A floor robot's left drive arm swings in this housing, which sits on the floor pan at z 12.5 under a shell at z 66, beside a bin well at x 71 (x left, y rear, z up, from the floor under the robot's centre). The arm drops 22° about a 3 mm pin at y 75, z 20, between x 74 and 99.6; it carries a 65 × 16 mm wheel at x 110, y 10, z 32.5 under 11 N, a 24.4 mm motor outboard of x 97.5 at y 57, z 37, and a case of radius 16.5 round the axle that must be stopped in this raised position, while an 8 mm spring pulls it with 12 N along x 81.5, z 56, from y 73 to y −20.3. A lever switch with 2 mm holes 6.5 apart sits at x 92.9, y 54, z 52.7, three 5.6 mm bosses end at z 18.5 at (112, −31.3), (127.3, 30) and (67.8, 76), and 100,000 are needed yearly. Looms up to 2.4 mm thick run fore and aft over the housing's roof at x 74.4, 88.2 and 91.8, and have to be kept in their lanes.

I make it an ABS box with 2 mm walls, open downward and moulded in one pull but for the pivot holes. One pin on a slide forms both, so they line up. They are 2.98 mm and grip the pin. Even if one wall took the whole spring and tyre load, 16 N on 3 × 2 mm is 2.7 MPa.

The tyre's top is at z 65, so the roof at z 62.6 is open there, inside a rim that rises to 65.8. A side window leaves the motor room to swing. A 9 mm slot along the roof lets the spring be hooked in from above once the arm is pinned. Its eye is 2.6 mm thick with 1.8 mm on the pull side of the hole: 12 N in double shear is 1.3 MPa.

A block under the roof stops the case at z 49. The switch presses onto two pegs on a shelf. The three ears are cups that drop over the bosses, so the housing finds its own place before it is screwed down.

Nine guides, 2.6 mm high, stand on the roof, three along the outboard side of each loom. As drawn they miss a need: nothing keeps the 2.4 mm loom at x 88.2 out of the spring's slot, whose edge at x 86 is only 1 mm from it, and in there the moving spring would chafe it. Three more guides must be added, 0.8 mm thick, at x 86.5 and y −15, 32 and 68. They clear the slot and leave the loom a lane of 2.55 mm.

The part in CadQuery (millimetres):

```python
"""Left wheel housing. A slot in its roof lets the spring in from above, once the arm is on its pin."""

import math
import cadquery as cq

DRAFT = 0.6
THIN = 2  # inner housings
CLEAR = 2.9
BOSS = 5.6
PRESS, PIN_PRESS = 0.05, 0.02
EYELET = 1.6
BASE = 12.5
BOSS_TOP = 18.5
WELL_TOP = 65.8
WHEEL_R = 32.5
WHEEL_W = 16
TRACK = 220
AXLE_Y = 10
SEAT_X = 97.5
NOSE_R = 16.5
PIVOT_Y = 75
PIVOT_Z = 20
PIVOT_D = 3
HOUSING_X0, HOUSING_X1, HOUSING_X2 = 71.6, 102, 123.5
HOUSING_Y0, HOUSING_Y1, HOUSING_Y2, HOUSING_TOP = -27.5, 46, 84, 62.6
SPRING_X = 81.5
SPRING_Z = 56
SPRING_D = 8
ANCHOR_Y = -20.3
HORN_Y = 73
DROP_SWITCH = (92.9, 54, 52.7)
SWITCH_PEGS = 6.5
SHELF_Y0 = 44
SHELF_Y1 = 59.3
LANES = (74.4, 88.2, 91.8)


def lean(height):
    """How far a drafted face leans over that height."""
    return height * math.tan(math.radians(DRAFT))


HOUSING_EARS = [(112, HOUSING_Y0 - 3.8), (HOUSING_X2 + 3.8, 30), (HOUSING_X0 - 3.8, 76)]


def discs(points, d, z0, z1, draft=DRAFT):
    return cq.Workplane("XY", origin=(0, 0, z0)).pushPoints(points).circle(d / 2).extrude(z1 - z0, taper=draft)


def block(x0, x1, y0, y1, z0, z1, draft=DRAFT, r=0, corners=None):
    """A rectangle drawn from z0 to z1, narrowing by the draft on the way."""
    sketch = cq.Sketch().rect(x1 - x0, y1 - y0)
    if r:
        sketch = sketch.vertices(corners).fillet(r)
    plane = cq.Plane(((x0 + x1) / 2, (y0 + y1) / 2, z0), (1, 0, 0), (0, 0, z1 - z0))
    return cq.Workplane(plane).placeSketch(sketch).extrude(abs(z1 - z0), taper=draft)


def well(w, h, r, z0):
    x, y = TRACK / 2, AXLE_Y
    return block(x - w / 2, x + w / 2, y - h / 2, y + h / 2, z0, WELL_TOP, r=r)


def cap_ears(body, points):
    """Ears that drop over chassis bosses, and so find their place."""
    return (
        body.union(discs(points, BOSS + 4, BASE, BOSS_TOP + THIN))
        .cut(discs(points, BOSS + 0.7, BASE, BOSS_TOP))
        .cut(discs(points, CLEAR, BOSS_TOP, BOSS_TOP + THIN, 0))
    )


def housing_shape(inset, top):
    x0, x1, x2 = HOUSING_X0 + inset, HOUSING_X1 - inset, HOUSING_X2 - inset
    y0, y1, y2 = HOUSING_Y0 + inset, HOUSING_Y1 - inset, HOUSING_Y2 - inset
    r = 3.5 - inset
    front = block(x0, x2, y0, y1, BASE, top, r=r, corners="<Y or >X")
    back = block(x0, x1, 0, y2, BASE, top, r=r, corners=">Y")
    return front.union(back)


def motor_window():
    """The room in which the motor swings."""
    return block(SEAT_X, HOUSING_X2 + 1, 37, PIVOT_Y - 4.6, BASE, 51)


roof, slot, shelf = HOUSING_TOP - THIN, SPRING_D / 2 + 0.5, DROP_SWITCH[2]

part = housing_shape(0, HOUSING_TOP).union(well(WHEEL_W + 7, 41, 2.5, HOUSING_TOP))
part = cap_ears(part, HOUSING_EARS)
part = (
    part.cut(housing_shape(THIN, roof))
    .cut(well(WHEEL_W + 3.6, 37.6, 1, roof))
    .cut(motor_window())
    .cut(block(SPRING_X - slot, SPRING_X + slot, ANCHOR_Y - 2.4, HORN_Y + 5, roof, HOUSING_TOP, 0))
)
part = part.union(
    block(SPRING_X + slot + 0.5, SEAT_X, AXLE_Y - 2.1, AXLE_Y + 0.1, roof, WHEEL_R + NOSE_R - lean(slot + 2))
)  # upper stop

# The spring's eye, on a rib of the front wall
anchor = (
    cq.Workplane("XY", origin=(SPRING_X, ANCHOR_Y - 1, SPRING_Z - 1.3))
    .slot2D(7.2, 4.4, 90)
    .extrude(2.6)
)
part = (
    part.union(block(SPRING_X - 2.2, SPRING_X + 2.2, HOUSING_Y0 + THIN, ANCHOR_Y - 2.4, roof, SPRING_Z - 1.3, 0))
    .union(anchor)
    .cut(discs([(SPRING_X, ANCHOR_Y)], EYELET, SPRING_Z - 1.3, SPRING_Z + 1.3, 0))
)

# The drop switch's shelf and pegs
shelf_x0, shelf_x1 = SPRING_X + slot, HOUSING_X1 - THIN
flare = lean(HOUSING_TOP - shelf)
part = (
    part.union(block(shelf_x0, shelf_x1, SHELF_Y0, SHELF_Y1, shelf, shelf - 1.5, 0))
    .cut(block(shelf_x0 - flare, shelf_x1 + flare, SHELF_Y0 - flare, SHELF_Y1 + flare, HOUSING_TOP, shelf))
    .cut(block(shelf_x0, shelf_x1 - 1, SHELF_Y1 - 1, SHELF_Y1 + 4, roof, HOUSING_TOP, 0))  # the lever's way in
)
peg = (
    cq.Workplane("XZ")
    .polyline([(0, 0), (1 + PRESS / 2, 0), (1 + PRESS / 2, 4.6), (0.7, 5.4), (0, 5.4)])
    .close()
    .revolve(360, (0, 0, 0), (0, 1, 0))
    .translate(DROP_SWITCH)
)
for side in (1, -1):
    part = part.union(peg.translate((side * SWITCH_PEGS / 2, 0, 0)))

# guides for the looms
guides = (
    cq.Workplane("XY", origin=(0, 0, HOUSING_TOP))
    .pushPoints([(x + 1.8, y) for x in LANES for y in (-15, 32, 68)])
    .rect(1.1, 6)
    .extrude(2.6, taper=DRAFT)
)
part = part.union(guides)

pin = (
    cq.Workplane("YZ", origin=(HOUSING_X0 - 0.1, PIVOT_Y, PIVOT_Z))
    .circle((PIVOT_D - PIN_PRESS) / 2)
    .extrude(HOUSING_X1 - HOUSING_X0 + 0.1)
)
part = part.cut(pin)

result = part
```
